This piece closes the right side of a tracked pool cleaner's hull and carries its running gear; 30,000 a year. Measure from midway between the axles, x forward, y up, z outward from the hull's flat side. Wheel bushes, 20.2 mm in bore at their outer end, stand at x ±102, y 0, reach z 29 and must not turn. A disc at z 29 keeps each wheel on, with a 3.9 mm thread-forming screw on the axle's line and two 2.4 mm pegs, 5.8 mm before and behind it. An idler gear of 10.4 mm bore runs at (102.4, -40.5), z 13.6 to 21.5; a brush gear's 15 mm journal at (123.4, -40.2), z 0 to 13.6. The drive motor's 24 mm nose at (61.1, 23.6) must be held true to the wheel. The hull offers screw bosses at (-138, -22), (-56, -22), (62, -38) and (122, 20), an outer cover at (±28, ±59), all for 3.9 mm screws. Above y 0 behind the middle and y 34 before it, the hull is a shell that opens 66.5 mm in radius about the axles; its side leans in by up to 0.8 mm, and the pump must not draw water past the filter through that slit. Set down on one side, the machine loads each axle with 75 N at z 21, in chlorinated or salt water.

One moulding sets every gear centre, which separate brackets could not do as cheaply or as truly. ABS is stiff, holds its size in water and moulds flat enough for this.

The plate is 3 mm thick, with round ends of 73.5 mm radius about the axles. Hollow spigots, 20 mm across at the tip, carry the bushes, and two small lugs beside each stop its bush turning. At the spigot's root, 75 N x 18 mm on a tube 20.5 mm outside and 15.5 inside gives 2.4 MPa. The hollow keeps the wall near 2.5 mm, so it doesn't sink.

A stud 10 mm across carries the idler. The brush journal runs in a cored boss, 15.15 mm in bore at the hull, and the motor's nose enters a 24.4 mm hole. Ribs 6 mm high radiate from the axles, and most roots on the outer face have 0.75 mm radius. Everything draws along z, so the mould needs no slides.

The model, in build123d:

```python
"""Side frame right."""

from functools import cache
from math import acos, cos, degrees, radians, sin, tan
from build123d import *

SIDES = (-1, 1)  # toward the tail, toward the nose
DRAFT = 0.7
ROOT_R = 0.75  # at the foot of ribs and bosses on the outer face
SEAM, TIGHT_SEAM = 0.3, 0.15  # the second where the pump would draw water past the filter
PILOT = {2.2: 1.7, 2.9: 2.3, 3.9: 3.1}  # thread-forming screws
CLEAR = {2.2: 2.6, 2.9: 3.4, 3.9: 4.5}
AXLE_X, AXLE_Z = 102, 78
WHEEL_IN = 140
SPIGOT_R = 10
HUB_OUT = 164
PLATE_SCREWS = [(x, z) for x in (-28, 28) for z in (-59, 59)]
MODULE = 1.5
RING_TEETH, PINION_TEETH, HUB_TEETH, BRUSH_TEETH = 80, 17, 40, 14
GEAR_IN = 148.6
GEAR_OUT = 156.5
MOTOR_ANGLE, BRUSH_ANGLE, BRUSH_REACH = 150, -62, 45.5
MOTOR_REACH = MODULE * (RING_TEETH - PINION_TEETH) / 2
IDLER_REACH, IDLER_SPAN = MODULE * (HUB_TEETH + BRUSH_TEETH) / 2, MODULE * BRUSH_TEETH
IDLER_ANGLE = BRUSH_ANGLE - degrees(acos((BRUSH_REACH**2 + IDLER_REACH**2 - IDLER_SPAN**2) / (2 * BRUSH_REACH * IDLER_REACH)))
MOTOR_X, MOTOR_Z = AXLE_X + MOTOR_REACH * cos(radians(MOTOR_ANGLE)), AXLE_Z + MOTOR_REACH * sin(radians(MOTOR_ANGLE))
IDLER_X, IDLER_Z = AXLE_X + IDLER_REACH * cos(radians(IDLER_ANGLE)), AXLE_Z + IDLER_REACH * sin(radians(IDLER_ANGLE))
BRUSH_X, BRUSH_Z = AXLE_X + BRUSH_REACH * cos(radians(BRUSH_ANGLE)), AXLE_Z + BRUSH_REACH * sin(radians(BRUSH_ANGLE))
STUD_R, JOURNAL_R = 4, 7.5
WALL = 2.5
HULL_R = 69
HULL_Y = 135
RING_R = 73
NOSE_SEAM_Z = 112
FRAME_OUT = 138
SEAT_PAD = 1.5
TONGUE_H = 3
FRAME_SCREWS = [(-138, 56), (-56, 56), (62, 40), (122, 98)]
NOSE_R = 12
SIDE = Plane.XZ  # for turned profiles: its x is the radius, its y the height along z


def taper(length, draft=DRAFT):
    return abs(length) * tan(radians(draft))


def contour(points, inset=0):
    """A face through corners (x, y) or (x, y, radius), drawn in by inset."""
    spots = [Vector(*p[:2]) for p in points]
    turn = 1 if sum(a.cross(b).Z for a, b in zip(spots, spots[1:] + spots[:1])) > 0 else -1
    corners = []
    for k, spot in enumerate(spots):
        a, b = (spot - spots[k - 1]).normalized(), (spots[(k + 1) % len(spots)] - spot).normalized()
        spot += Vector(-a.Y - b.Y, a.X + b.X) * (turn * inset / (1 + a.dot(b)))
        if len(points[k]) == 2:
            corners.append([spot])
            continue
        r, half = max(points[k][2] - inset * (1 if a.cross(b).Z * turn > 0 else -1), 0.3), acos(a.dot(b)) / 2
        corners.append([spot - a * r * tan(half), spot + (b - a).normalized() * r * (1 / cos(half) - 1), spot + b * r * tan(half)])
    edges = []
    for this, following in zip(corners, corners[1:] + corners[:1]):
        edges += [Edge.make_three_point_arc(*this)] if len(this) == 3 else []
        edges += [Edge.make_line(this[-1], following[0])] if (this[-1] - following[0]).length > 1e-6 else []
    return Face(Wire(edges))


def oblong(x, y, length, width, r=None):
    return [(x + a * length / 2, y + b * width / 2, *([r] if r else [])) for a, b in ((-1, -1), (1, -1), (1, 1), (-1, 1))]


def stack(sections, plane=Plane.XY, ruled=True):
    """A solid through sections (height, corners, inset)."""
    return Solid.make_loft([plane.offset(z) * contour(points, inset).outer_wire() for z, points, inset in sections], ruled)


def prism(points, z0, z1, draft=0, inset=0, plane=Plane.XY):
    """An outline drawn from z0 to z1; draft narrows it toward z1."""
    if draft:
        return stack([(z0, points, inset), (z1, points, inset + taper(z1 - z0, draft))], plane)
    return Solid.extrude(plane.offset(z0) * contour(points, inset), plane.z_dir * (z1 - z0))


def peg(x, y, d, z0, z1, draft=0, plane=Plane.XY):
    """A round boss or hole, d across at z0; draft narrows it toward z1."""
    base = Plane(plane.from_local_coords((x, y, z0)), plane.x_dir, plane.z_dir * (1 if z1 > z0 else -1))
    if draft:
        return Solid.make_cone(d / 2, d / 2 - taper(z1 - z0, draft), abs(z1 - z0), base)
    return Solid.make_cylinder(d / 2, abs(z1 - z0), base)


def pilot(x, y, screw, z0, z1, plane=Plane.XY):
    """The cored hole for a thread-forming screw that enters at z0, with its lead-in."""
    return peg(x, y, PILOT[screw], z0, z1, 0.55, plane).fuse(peg(x, y, PILOT[screw] + 0.7, z0, z0 + (0.5 if z1 > z0 else -0.5), 45, plane))


def turned(points, x=0, y=0):
    """A profile (radius, height) revolved about an axis along z."""
    return Pos(x, y) * Solid.revolve(SIDE * contour(points), 360, Axis.Z)


def corners(solid, way):
    """The edges at which a solid's faces meet at an angle: its outside corners for way 1, its inside ones for -1."""
    seen, found = {}, []
    for face in solid.faces():
        for edge in face.edges():
            normal = face.normal_at(edge @ 0.5)
            if edge in seen and way * normal.cross(seen[edge]).dot(edge % 0.5) > 0.4:
                found.append(edge)
            seen[edge] = normal
    return found


def spigot_r(z):
    return SPIGOT_R + taper(HUB_OUT - z, 0.55)


def frame_tongue():
    """Reaches under the shell's edge and shuts the slit that its draft leaves."""
    r, path = HULL_R - WALL - TIGHT_SEAM, lambda r: oblong(0, 0, 2 * (AXLE_X + r), 2 * r, r)
    above_seam = [(-200, SEAM), (0, SEAM), (0, NOSE_SEAM_Z - AXLE_Z + SEAM), (200, NOSE_SEAM_Z - AXLE_Z + SEAM), (200, 100), (-200, 100)]
    band = prism(path(r), HULL_Y, HULL_Y - TONGUE_H) - prism(path(r - 2), HULL_Y, HULL_Y - TONGUE_H)
    return band & prism(above_seam, HULL_Y, HULL_Y - TONGUE_H)


@cache
def make_side_frame_right():
    """Its origin lies midway between the axles, in the robot's middle: the hull's flat side, the brief's z 0, is at z 135 here.
    FRAME_SCREWS and the names in _Z count height from the floor, 78 under the axles. Only the frame's edge shows."""
    motor, idler, brush = ((x, z - AXLE_Z) for x, z in ((MOTOR_X, MOTOR_Z), (IDLER_X, IDLER_Z), (BRUSH_X, BRUSH_Z)))
    spigot = turned([(0, FRAME_OUT), (spigot_r(FRAME_OUT), FRAME_OUT), (SPIGOT_R, HUB_OUT - 0.6), (SPIGOT_R - 0.5, HUB_OUT), (0, HUB_OUT)])
    hollow = turned([(0, HULL_Y), (7.8, HULL_Y), (7.5, HUB_OUT - 2.6), (3.7, HUB_OUT - 2.6), (3.6, HUB_OUT - 13), (0, HUB_OUT - 13)])
    stud = turned([(0, FRAME_OUT), (6.8, FRAME_OUT), (6.7, GEAR_IN - 0.3), (STUD_R + 1, GEAR_IN - 0.3), (STUD_R + 0.92, GEAR_OUT - 0.5), (STUD_R + 0.5, GEAR_OUT),
        (0, GEAR_OUT)], *idler)
    spokes = [Pos(x, 0) * rib for x, angles in ((-AXLE_X, range(0, 360, 45)), (AXLE_X, (-15, 20, 90, 115, 190, 245))) for a in angles
        for rib in [Rot(0, 0, a) * prism(oblong(41, 0, 43, 1.8), FRAME_OUT, FRAME_OUT + 6, 1)]]
    with BuildPart() as frame:
        with BuildSketch(Plane.XY.offset(HULL_Y)):
            SlotCenterToCenter(2 * AXLE_X, 2 * RING_R + 1)
        extrude(amount=FRAME_OUT - HULL_Y)
        add(frame_tongue())
        add([Pos(x, 0) * spigot for x in (-AXLE_X, AXLE_X)] +
            [stud, peg(*brush, 2 * JOURNAL_R + 5.6, FRAME_OUT, GEAR_IN - 0.3, 1), peg(*motor, 2 * NOSE_R + 5, FRAME_OUT, FRAME_OUT + 4, 1)])
        add(spokes + [turned([(61.6, FRAME_OUT), (63.6, FRAME_OUT), (63.5, FRAME_OUT + 6), (61.7, FRAME_OUT + 6)], x) for x in (-AXLE_X, AXLE_X)])
        add([peg(x, z - AXLE_Z, 9.4, FRAME_OUT, FRAME_OUT + SEAT_PAD, 3) for x, z in FRAME_SCREWS])
        add([prism(oblong(0, z, 44, 1.8), FRAME_OUT, FRAME_OUT + 10, 1) for z in (-46, 0, 46)])
        fillet([e for e in corners(frame.part, -1) if abs(e.center().Z - FRAME_OUT) < 0.01], ROOT_R)
        add([prism(oblong(x + s * 16.7, 0, 2.8, 5), FRAME_OUT, WHEEL_IN - 0.2, 1) for x in (-AXLE_X, AXLE_X) for s in SIDES])  # lugs for the bushes
        add([Pos(x, 0) * hollow for x in (-AXLE_X, AXLE_X)] + [peg(*idler, 8, HULL_Y, GEAR_IN - 2.8, 1), peg(*idler, 5, HULL_Y, GEAR_OUT - 2.5, 1)], mode=Mode.SUBTRACT)
        add([peg(*brush, 2 * JOURNAL_R + 0.15, HULL_Y, GEAR_IN, -0.55), peg(*motor, 2 * NOSE_R + 0.4, HULL_Y, FRAME_OUT + 5, 0.55),
            peg(*motor, 2 * NOSE_R + 1.6, HULL_Y, HULL_Y + 0.7, 45)], mode=Mode.SUBTRACT)
        add([pilot(x, 0, 3.9, HUB_OUT, HUB_OUT - 11.2) for x in (-AXLE_X, AXLE_X)] +
            [peg(x + s * 5.8, 0, 2.6, HUB_OUT - 3, HUB_OUT) for x in (-AXLE_X, AXLE_X) for s in SIDES], mode=Mode.SUBTRACT)
        add([peg(x, z, CLEAR[3.9], HULL_Y, FRAME_OUT + SEAT_PAD) for x, z in PLATE_SCREWS + [(x, z - AXLE_Z) for x, z in FRAME_SCREWS]], mode=Mode.SUBTRACT)
    return frame.part


result = make_side_frame_right()
```
